A cable bundle 38 mm across climbs the upright axis of a robot's base and twists up to 170° each way; a fixed guide must keep it off the turning gears and keep their grease out of the cable way. Measured up from a machined face that looks down inside the base, the guide passes a 70 mm bore up to 28 mm, the 70.2 mm bore of a fixed gearbox carrier up to 54 mm, and then a 74 mm sleeve that spins at about 1,000 rpm; a 70 mm lip seal in the turret runs on it from 203 to 213 mm at 31 rpm, and the turret's 74 mm bore above the seal ends at 229 mm. The face has four M5 threads, 12 mm deep, on an 86 mm circle, the guide goes in from below, plastic bushes with 3 mm collars line both its ends, and 300 are needed a year.

The seal needs a round, smooth track in line with the seat, so I turn the whole piece from hollow bar, flange included, with no weld to pull it out of true. The seal rubs at only 0.11 m/s, so mild steel will do.

The outside is 69.96 mm, which fits the bores and clears the spinning sleeve by 2 mm. A 60 mm bore leaves 11 mm round the bundle and a 5 mm wall. An O-ring groove at 40 mm lies inside the fixed carrier, where it stops grease from running down; 3.5 mm of wall remains under it.

At 224 mm above the face, the pipe ends 11 mm past the seal, and a bush's collar still fits below 229. The last 6 mm taper by 2 mm on the radius, to lead the pipe into the seal. The lip faces down to the grease, so a rising pipe with too blunt an end can fold it over. A 70 mm seal wants an end about 66 mm across, which this taper gives; one of 1 mm would leave 68. The taper starts 5 mm past the seal. Both mouths are eased for the cables. The flange is 100 mm across and 6 thick, with four 5.5 mm holes.

The model, in build123d:

```python
"""Axis 1 pipe."""

import math
from typing import NamedTuple
from build123d import *

CLEAR = {3: 3.4, 4: 4.5, 5: 5.5, 6: 6.6, 8: 9, 10: 11, 12: 13.5, 16: 17.5}
PLAY = 0.04


def facing(way, x=0, y=0, z=0):
    """The plane through a point that looks along "+X", "-Y" and so on."""
    normal = [int(way[0] + "1") * (way[1] == axis) for axis in "XYZ"]
    return Plane((x, y, z), x_dir=(0, 1, 0) if way[1] == "X" else (1, 0, 0), z_dir=normal)


def polar(r, angle, at=(0, 0)):
    return at[0] + r * math.cos(math.radians(angle)), at[1] + r * math.sin(math.radians(angle))


def circle_of(d, count, first=0):
    return [polar(d / 2, first + 360 * k / count) for k in range(count)]


def corners_of(w, h):
    return [(w / 2, h / 2), (-w / 2, h / 2), (-w / 2, -h / 2), (w / 2, -h / 2)]


class Holes(NamedTuple):
    """Like holes in a face; the plane looks out of the metal. depth: of the thread, if they have one."""

    plane: Plane
    points: list
    d: float
    depth: float
    pitch: float = 0
    through: bool = False
    sink: tuple = (0, 0)  # counterbore: diameter, depth
    reamed: bool = False

    @property
    def core(self):
        return round(self.d - self.pitch + 0.001, 1) if self.pitch else self.d

    @property
    def drilled(self):
        return self.depth + (0 if self.through else 2.5 * self.pitch)

    def places(self, lift=0):
        return [self.plane.location * Pos(u, v, lift - self.sink[1]) for u, v in self.points]

    def threads(self):
        ends = [[[*self.plane.from_local_coords((u, v, -h))] for h in (0, self.depth)] for u, v in self.points]
        return [{"male": False, "d": self.d, "pitch": self.pitch, "from": a, "to": b} for a, b in ends]


def clearing(plane, points, size, depth, sink=(0, 0)):
    return Holes(plane, points, CLEAR[size], depth, through=True, sink=sink)


class Seat(NamedTuple):
    """A round machined seat or spot face that rises from its plane. hollow: what is open in its floor."""

    plane: Plane
    d: float
    height: float
    hollow: float = 0
    lead: float = 0


class Flat(NamedTuple):
    """A machined rectangle with round corners that rises from its plane."""

    plane: Plane
    w: float
    h: float
    r: float
    height: float


PIPE_1_D, PIPE_1_BORE, PIPE_1_FLANGE, PIPE_1_LENGTH = 70, 60, (100, 6), 224
PIPE_1_RING = (PIPE_1_D - 3, 2, 40)  # O-ring: bore, cord, height
PIPE_1_CIRCLE = circle_of(86, 4, 45)


def path_of(corners, closed=True):
    """Lines and arcs through corners (u, v) or (u, v, radius): (start, end) or (start, middle, end) for each."""
    spots, stops = [Vector(c[0], c[1]) for c in corners], []
    for k, (corner, spot) in enumerate(zip(corners, spots)):
        if len(corner) < 3 or not corner[2]:
            stops.append([spot])
            continue
        back, on = (spots[k - 1] - spot).normalized(), (spots[(k + 1) % len(spots)] - spot).normalized()
        half = math.radians(back.get_angle(on)) / 2
        reach = corner[2] / math.tan(half)
        stops.append([spot + back * reach, spot + (back + on).normalized() * (corner[2] / math.sin(half) - corner[2]), spot + on * reach])
    return joined(stops, closed)


def joined(stops, closed=True):
    pieces = []
    for k, stop in enumerate(stops):
        if len(stop) == 3:
            pieces.append(stop)
        if (closed or k + 1 < len(stops)) and (stop[-1] - stops[(k + 1) % len(stops)][0]).length > 1e-6:
            pieces.append([stop[-1], stops[(k + 1) % len(stops)][0]])
    return pieces


def edges_of(pieces):
    return [(Edge.make_three_point_arc if len(points) == 3 else Edge.make_line)(*points) for points in pieces]


def face_of(pieces):
    with BuildSketch() as sketch:
        make_face(edges_of(pieces))
    return sketch.sketch


def outline(corners):
    """A polygon with rounded corners."""
    return face_of(path_of(corners))


def turned(profile, plane=Plane.XY):
    """A profile (radius, height) revolved about the plane's z."""
    with BuildPart() as part:
        revolve(outline(profile).moved(Plane.XZ.location), Axis.Z)
    return part.part.moved(plane.location)


def raised(sketch, plane, amount, taper=0, edge=0):
    """A sketch extruded from a plane, forward or back, with draft and a rounded far edge."""
    way = plane.z_dir * math.copysign(1, amount)
    with BuildPart() as part:
        extrude(sketch.moved(plane.location), abs(amount), way, taper=taper)
        if edge:
            fillet(part.faces().sort_by(Axis((0, 0, 0), way))[-1].edges(), edge)
    return part.part


def slab(w, h, r=0, at=(0, 0)):
    return outline([(u + at[0], v + at[1], r) for u, v in corners_of(w, h)])


def cutters(feature):
    """What a machined feature takes away."""
    if isinstance(feature, Seat):
        r, top, lead = feature.d / 2, feature.height, feature.lead
        return [turned([(0, 0), (r, 0), *([(r, top - lead), (r + lead, top)] if lead else [(r, top)]), (0, top)], feature.plane)]
    if isinstance(feature, Flat):
        return [raised(slab(feature.w, feature.h, feature.r), feature.plane, feature.height)]
    over, (sink_d, sink) = 3, feature.sink
    steps = [(sink_d / 2, over), (sink_d / 2, -sink), (feature.d / 2, -sink)] if sink else [(feature.d / 2, over)]
    end = -feature.depth - over * feature.through
    steps += [(feature.d / 2, end)]
    if feature.pitch and not feature.through:
        steps += [(feature.core / 2, end), (feature.core / 2, -feature.drilled)]
    tool = turned([(0, over), *steps, (0, steps[-1][1])])
    return [tool.moved(feature.plane.location * Pos(u, v)) for u, v in feature.points]


def machine(*features):
    """Cuts seats, flats and holes into the part that is being built."""
    add([tool for feature in features for tool in cutters(feature)], mode=Mode.SUBTRACT)


def groove_width(cord):
    return round(1.35 * cord, 1)


def round_groove(bore, cord, z):
    """For an O-ring round a shaft."""
    return turned([(bore / 2 + r, z + side * groove_width(cord) / 2) for r, side in ((0, -1), (cord, -1), (cord, 1), (0, 1))])


def pipe_profile(d, bore, flange, length):
    """A cable pipe that rises from its flange's seating face; both mouths are eased for the cables."""
    r, inner = d / 2 - PLAY / 2, bore / 2
    return [(inner + 1, -flange[1]), (flange[0] / 2, -flange[1]), (flange[0] / 2, 0), (r, 0), (r, length - 6), (r - 2, length), (inner + 1, length), (inner, length - 1), (inner, 1 - flange[1])]


PIPE_1_PROFILE = pipe_profile(PIPE_1_D, PIPE_1_BORE, PIPE_1_FLANGE, PIPE_1_LENGTH)
PIPE_1_HOLES = clearing(facing("-Z", z=-PIPE_1_FLANGE[1]), PIPE_1_CIRCLE, 5, PIPE_1_FLANGE[1])

with BuildPart() as part:
    add(turned(PIPE_1_PROFILE))
    add(round_groove(*PIPE_1_RING), mode=Mode.SUBTRACT)
    machine(PIPE_1_HOLES)

result = part.part
```
